We need the seal between the tub and lid of a robotic mower's chassis. It keeps rain and hose water off the electronics for years outdoors, and must survive a few openings for repair.

It lies in a groove in the tub's rim, 3 mm deep, under the lid's flat face. The groove runs from 0.8 mm inside to 3.6 mm outside this closed line (x, y, corner radius, in mm from the middle of the rear axle):
- (±54, −360, 10), (±54, −296, 8)
- (±150, −296, 16), (±150, −240, 16)
- (±122, −207, 20), (±122, 50, 10)
- (±76, 50, 8), (±76, 90, 10)

The groove's floor corners are rounded 0.75. Seventeen screws pull the plastic lid down until it touches the rim. Keep the closing force low, since the lid can bow between screws. Quantity: 40,000 a year.

The line has inside and outside corners down to 8 mm radius, where straight cord would twist or lift. So I mould the seal as one closed ring in its final shape, pressed from silicone, which stays springy outdoors.

It is 3.8 mm high at rest in a 3 mm groove, so the lid squeezes it by 0.8 mm, or 21 %.

The section is a barrel: about 2 mm wide at the foot, 3.2 at the waist and 1.2 at the top. The narrow top gives way first, which keeps the lid's load low. The narrow foot clears the rounded corners of the groove's floor.

Rubber changes shape but not volume, so it needs room to spread. The section is about 9 mm² and the groove about 13 mm², so nearly a third of the groove stays free when the lid lands on the rim.

CAD program (CadQuery, mm):

```python
"""Rim seal. Drawn at its free height; the lid squeezes it by 0.8 mm. The origin is on the ground, under the middle of the rear axle."""

import math
import cadquery as cq

RIM_Z = 135
TUB = [(54, -360, 10), (54, -296, 8), (150, -296, 16), (150, -240, 16), (122, -207, 20), (122, 50, 10), (76, 50, 8), (76, 90, 10)]


def whole(half):
    """An outline from its left half."""
    return [*half, *[(-x, y, radius) for x, y, radius in reversed(half)]]


def outline(corners, z=0.0, inset=0.0):
    """A wire at height z through counterclockwise corners (x, y, radius), set in by inset."""
    spots = [cq.Vector(x, y, z) for x, y, _ in corners]
    arcs = []
    for k, (_, _, radius) in enumerate(corners):
        come = (spots[k] - spots[k - 1]).normalized()
        go = (spots[(k + 1) % len(spots)] - spots[k]).normalized()
        turn = math.atan2(come.cross(go).z, come.dot(go))
        inward = cq.Vector(-come.y - go.y, come.x + go.x, 0) * (1 / (1 + come.dot(go)))
        tip = spots[k] + inward * inset
        reach = (radius - math.copysign(inset, inset * turn)) * abs(math.tan(turn / 2))
        arcs.append((tip - come * reach, come, tip + go * reach))
    edges = []
    for (start, way, end), following in zip(arcs, arcs[1:] + arcs[:1]):
        edges.append(cq.Edge.makeTangentArc(start, way, end))
        edges.append(cq.Edge.makeLine(end, following[0]))
    return cq.Wire.assembleEdges(edges)


def swept(corners, section):
    """A section (inset, z) run round an outline; flat faces close its first and last point."""
    return cq.Workplane(obj=cq.Solid.makeLoft([outline(corners, z, inset) for inset, z in section], True))


seal = swept(whole(TUB), [(-2.4, RIM_Z - 3), (-3, RIM_Z - 1.1), (-2, RIM_Z + 0.8)])
seal = seal.cut(swept(whole(TUB), [(-0.8, RIM_Z - 4), (0.2, RIM_Z - 1.1), (-1.3, RIM_Z + 1.8)]))

result = seal
```
